A shelf hangs from the two front posts of a 19 inch rack, and this part joins its floor tray to one post; the other side needs the same job done. Take as datum the tray's side face, the post's front face and the unit's mid-height. The post begins 9 mm outboard. Its M6 screws, with 12 mm washers, are 16.55 mm outboard and 15.875 mm above and below. Posts may be 1 mm out sideways. The standard panel ends 25.3 mm outboard and is 43.65 mm high.

Two M5 studs stand 7.9 mm out from the tray, 18 and 234 mm behind the post's face and 12 mm below mid-height. Each takes a serrated flange nut 5 mm high and 11.8 mm across. The load is 107 N, centred 126 mm behind the post's face, and must cause no yielding. Use is indoors, in black cabinets, and the nuts must be earthed to the post. Tooling money is tight for the 60,000 needed each year.

The load puts 106.7 x 0.126 = 13.4 N·m into the post. A web on edge carries that easily, so the ear decides the sheet. Half the ear's height takes about 460 N, some 9.5 mm from the washer's edge. In 2 mm sheet that makes about 300 MPa, so I choose S355. The nut still gets its full thread, with 0.9 mm of stud beyond.

One strip is bent outward to form the ear. The stud holes are repeated 12 mm above mid-height, so the same piece, turned over, fits the other side and one progressive die makes both. There is a fifth hole at mid-height at the rear.

The bend's inside radius is 3 mm, the least for this steel, and runs across the rolling direction. Slots 9 mm long give an M6 screw 1.5 mm each way. The 5.8 mm holes leave room for powder. The web ends 9 mm past the rear hole's centre, so the nut's flange seats fully. The black powder is masked on the ear's back for earthing; on the web, the nuts' teeth cut through it.

The model, in CadQuery:

```python
"""Bracket. Origin: at mid-height, where the ear's front face and the web's inner face would meet."""

import cadquery as cq

PANEL_W = 482.6
PANEL_H = 43.65
RACK_PITCH_X = 465.1
RACK_PITCH_Z = 31.75
EAR_SLOT_L, EAR_SLOT_W = 9, 6.6
DEPTH = 254
TRAY_W = 432  # so that the studs' tips pass the 450 between the posts with 1.1 a side
TRAY_SETBACK = 2  # front lip behind the ears' faces
TRAY_D = DEPTH - TRAY_SETBACK
BRACKET_T = 2
BRACKET_BEND_R = 1.5 * BRACKET_T  # the least for S355
BRACKET_L = 245
EAR_W = (PANEL_W - TRAY_W) / 2
EAR_SLOT_X = (RACK_PITCH_X - TRAY_W) / 2
EAR_CORNER_R = 3
TAIL_CORNER_R = 2
HOLE_D = 5.8  # coarse clearance for M5, with room for the powder coat
HOLE_RISE = 12  # above and below mid-height; the tray stays in its U either way up
STUD_PITCH = 216
TRAY_Y = TRAY_SETBACK + TRAY_D / 2
FRONT_Y, REAR_Y = TRAY_Y - STUD_PITCH / 2, TRAY_Y + STUD_PITCH / 2
WEB_HOLES = [(y, z) for y in (FRONT_Y, REAR_Y) for z in (-HOLE_RISE, HOLE_RISE)] + [(REAR_Y, 0)]

bend_end = BRACKET_BEND_R + BRACKET_T
bracket = (
    cq.Workplane("XY")
    .moveTo(0, BRACKET_L)
    .lineTo(0, bend_end)
    .tangentArcPoint((bend_end, 0), relative=False)
    .lineTo(EAR_W, 0)
    .lineTo(EAR_W, BRACKET_T)
    .lineTo(bend_end, BRACKET_T)
    .tangentArcPoint((BRACKET_T, bend_end), relative=False)
    .lineTo(BRACKET_T, BRACKET_L)
    .close()
    .extrude(PANEL_H / 2, both=True)
    .edges("|Y and >X")
    .fillet(EAR_CORNER_R)
    .edges("|X and >Y")
    .fillet(TAIL_CORNER_R)
)

# Slots for the rack screws, EIA-310
slots = (
    cq.Workplane("XZ")
    .pushPoints([(EAR_SLOT_X, -RACK_PITCH_Z / 2), (EAR_SLOT_X, RACK_PITCH_Z / 2)])
    .slot2D(EAR_SLOT_L, EAR_SLOT_W)
    .extrude(-BRACKET_T)
)

# Holes for the tray's studs
holes = cq.Workplane("YZ").pushPoints(WEB_HOLES).circle(HOLE_D / 2).extrude(BRACKET_T)

result = bracket.cut(slots).cut(holes)
```
